A 2 kg lid swings on two pivots, one on each side of a sheet-steel housing. Measured outward from the housing's side face, the lid's cheek lies from 2.0 to 3.5 mm, with a 9 mm hole. A plastic bush in that hole, 7 mm in bore and 8.8 mm outside, reaches from 0.6 to 3.9 mm. Behind the face are 1.5 mm of sheet with a 4.5 mm hole, and then a welded boss with 8 mm of M4 thread. The pivot must let the lid turn freely when tight, keep it from sliding off, and stand out 10 mm at most. If someone pushes the open lid back at a corner, one pivot may take 350 N. It is wiped with ethanol, and a service engineer removes it with a screwdriver. 1,200 a year.

The screw has to be tight while the lid stays loose, so it needs a shoulder that seats on the housing. I make the shoulder 4.1 mm long, 0.2 mm beyond the bush's end, and 6.9 mm thick for the 7 mm bore. A collar 12 mm across covers both the bush and the cheek's 9 mm hole, so the lid can't slip off. A 9.5 mm head with a slot 1.5 mm wide and deep finishes it, 7.9 mm from the housing.

The M4 thread is 7 mm long. Its relief, 1.5 mm wide, lies within the sheet, so the shoulder seats fully and 5.5 mm of thread hold in the boss.

That relief, 3 mm thick, could not take 350 N alone. Tightened to 1 kN, the seated shoulder holds 1,000 x 3.45 = 3,450 N mm, against 350 x 2.75 = 960. Stainless 303 turns well and needs no coating that the bush would rub off.

The model, in FreeCAD:

```python
"""Pivot screw."""

import FreeCAD as App
import Part
from FreeCAD import Vector

EDGE = 0.5
PIVOT_D, PIVOT_L, PIVOT_THREAD, COLLAR_D, COLLAR_T, HEAD_D, HEAD_H = 6.9, 4.1, 7, 12, 1.3, 9.5, 2.5
SLOT_W, SLOT_DEEP = 1.5, 1.5
RELIEF_W = 1.5
PIVOT_RELIEF = 3

top = PIVOT_L + COLLAR_T + HEAD_H

thread = Part.makeCylinder(2, PIVOT_THREAD - RELIEF_W, Vector(0, 0, -PIVOT_THREAD))
relief = Part.makeCylinder(PIVOT_RELIEF / 2, RELIEF_W, Vector(0, 0, -RELIEF_W))
shank = Part.makeCylinder(PIVOT_D / 2, PIVOT_L)
collar = Part.makeCylinder(COLLAR_D / 2, COLLAR_T, Vector(0, 0, PIVOT_L))
head = Part.makeCylinder(HEAD_D / 2, HEAD_H, Vector(0, 0, PIVOT_L + COLLAR_T))
pivot = thread.multiFuse([relief, shank, collar, head]).removeSplitter()

end_edges = [
    e for e in pivot.Edges
    if abs(e.CenterOfMass.z + PIVOT_THREAD) < 1e-4 or abs(e.CenterOfMass.z - top) < 1e-4
]
pivot = pivot.makeChamfer(EDGE, end_edges)

slot = Part.makeBox(COLLAR_D, SLOT_W, SLOT_DEEP, Vector(-COLLAR_D / 2, -SLOT_W / 2, top - SLOT_DEEP))
result = pivot.cut(slot)
Part.show(result)
```
